Job: the large pulley that tilts a camera by belt, 40 a year, as light as is sensible.

- The belt is HTD 3M, 9 mm wide and 432 mm long. It runs to a 16-tooth pinion 151 mm away, whose servo slides 1.5 mm for tension. It pulls with up to 79 N, about 2.5 N m at your pulley.
- The shaft end is 5.98 mm in diameter and stands 14 mm out of a 6 x 13 x 5 mm ball bearing. It has two flats, 0.5 mm deep and 90 degrees apart, from 0.5 mm outside the bearing.
- The belt's middle runs 12 mm outside the bearing's face. Your pulley sets the shaft's end position against the inner ring, and must not touch the shield or outer ring.
- Screw ends stand 6 mm out from the plane of that face, 33 mm from the axis.

Belt length and centre distance call for 68 teeth, which gives 4.25:1. The toothed rim is 10 mm wide for the 9 mm belt.

Its near face stands 7 mm from the bearing, so it passes the screw ends with 1 mm to spare. A 15 mm hub fills most of that gap and stops 0.5 mm short. Only an 8 mm boss goes on to meet the inner ring.

Two M3 set screws in the hub press on the shaft's flats, with 4.5 mm of wall for thread. The bore is reamed to 6 mm so that the wheel runs true.

Six spokes, 4 mm wide, join hub and rim. Each takes 13 N of the belt's pull over 20 mm, about 10 MPa. I mill the wheel from 6061 plate, since the grooves and windows then come from one set-up. The window corners have a 2.2 mm radius for the cutter.

CAD program (build123d, mm):

```python
"""Tilt pulley; z = 0 is the rim's face away from the bearing, whose own face lies at z = 17."""

import math
from build123d import *

INSIDE_R = 2  # least inside corner of a routed plate
BELT_PITCH = 3
BELT_W = 9
BELT_LAND = 0.38
TILT_TEETH = 68
PULLEY_W = BELT_W + 1
PULLEY_RIM = 4
SPOKE_W = 4
GROOVE_D, GROOVE_DEPTH, TOOTH_R = 1.9, 1.28, 0.3  # the HTD 3M groove, and the radius of the tips beside it
GROOVE_SINK = GROOVE_DEPTH - GROOVE_D / 2


def pitch_r(teeth):
    return teeth * BELT_PITCH / (2 * math.pi)


TILT_BEARING = (6, 13, 5)
TILT_HUB_D = 15
TILT_HUB_H = 7
LOW = (Align.CENTER, Align.CENTER, Align.MIN)


def polar(r, angle, aside=0):
    c, s = math.cos(math.radians(angle)), math.sin(math.radians(angle))
    return (r * c - aside * s, r * s + aside * c)


def sector(inner, outer, angle, web, radius):
    """A window between two spokes that stand angle apart, about the x axis."""
    with BuildSketch() as window:
        Circle(outer)
        Circle(inner, mode=Mode.SUBTRACT)
        apex = web / 2 / math.sin(math.radians(angle / 2))
        Polygon((apex, 0), *[(apex + x, y) for x, y in (polar(3 * outer, -angle / 2), polar(3 * outer, angle / 2))], align=None, mode=Mode.INTERSECT)
        fillet(window.vertices(), radius)
    return window.sketch


def toothed(teeth):
    """The outline of an HTD 3M pulley: round grooves between rounded tips."""
    tip = pitch_r(teeth) - BELT_LAND
    with BuildSketch() as rim:
        Circle(tip)
        with PolarLocations(tip - GROOVE_SINK, teeth):
            Circle(GROOVE_D / 2, mode=Mode.SUBTRACT)
        fillet(rim.vertices(), TOOTH_R)
    return rim.sketch


def pulley(teeth, bore, hub, spokes):
    """A spoked HTD 3M pulley on z = 0; hub: the radius at which its spokes begin."""
    tip = pitch_r(teeth) - BELT_LAND
    window = sector(hub, tip - PULLEY_RIM, 360 / spokes, SPOKE_W, INSIDE_R + 0.2)
    with BuildPart() as wheel:
        with BuildSketch():
            add(toothed(teeth))
            with PolarLocations(0, spokes):
                add(window, mode=Mode.SUBTRACT)
            Circle(bore / 2, mode=Mode.SUBTRACT)
        extrude(amount=PULLEY_W)
    return wheel.part


TILT_SET_Z, TILT_FLATS = PULLEY_W + (TILT_HUB_H - 0.5) / 2, (0, 90)

with BuildPart() as wheel:
    add(pulley(TILT_TEETH, TILT_BEARING[0], TILT_HUB_D / 2 + 1, 6))
    Cylinder(TILT_HUB_D / 2, PULLEY_W + TILT_HUB_H - 0.5, align=LOW)
    Cylinder(4, PULLEY_W + TILT_HUB_H, align=LOW)  # meets the inner ring only
    Hole(TILT_BEARING[0] / 2)
    for angle in TILT_FLATS:
        with BuildSketch(Plane.YZ.rotated((0, 0, -angle))):
            with Locations((0, TILT_SET_Z)):
                Circle(1.5)  # M3 set screw
        extrude(amount=TILT_HUB_D, mode=Mode.SUBTRACT)

result = wheel.part
```
